- Unpowered front roller of a small toy robot that steers by driving its two rear wheels at different speeds.
- Axis: a fixed 2 mm steel pin, 6 mm above the floor, 34.5 mm ahead of the driven axle.
- Fixed bosses on the pin stand 7.6 mm apart; the roller goes between them, in a pocket 13 mm across.
- Rolls at about 0.3 m/s. When the robot turns on the spot the roller is dragged sideways over the floor, and must slide easily.
- Carries 15 N standing, when the robot is pressed down.
- Tables and hard floors; no upkeep.
- Quantity 200,000 a year.

Here grip would be a fault, because every turn drags the roller sideways. It is therefore bare acetal, which slides easily on the floor and also runs on the steel pin without a bush.

The pin's height makes it 12 mm across. The rim is crowned by 0.4 mm, so it touches the floor near its middle and no edge digs in when it slides.

The hub is 7 mm long with a 2.2 mm bore, and has 0.3 mm of play at each end. Under 15 N the bore carries 15 / (2 x 7) = 1.1 MPa. The rim stops 0.3 mm short of the hub on both sides, so only the small hub can rub on the bosses.

Between hub and rim is a 1.6 mm web, which keeps the sections even for injection moulding. The gate sits on the hub and leaves the rim smooth.

The model, in CadQuery:

```python
"""Idler."""

import cadquery as cq

PIN_D = 2
IDLER_D = 12
IDLER_W = 7

r, bore, web = IDLER_D / 2, PIN_D / 2 + 0.1, 2.7
idler = (
    cq.Workplane("XZ")
    .polyline([
        (r - 0.4, 0.3), (r - 1.7, 0.3), (r - 1.8, web), (bore + 1.3, web), (bore + 1.2, 0), (bore, 0),
        (bore, IDLER_W), (bore + 1.2, IDLER_W), (bore + 1.3, IDLER_W - web), (r - 1.8, IDLER_W - web),
        (r - 1.7, IDLER_W - 0.3), (r - 0.4, IDLER_W - 0.3),
    ])
    .threePointArc((r, IDLER_W / 2), (r - 0.4, 0.3))
    .close()
    .revolve(360, (0, 0, 0), (0, 1, 0))
)

result = idler
```
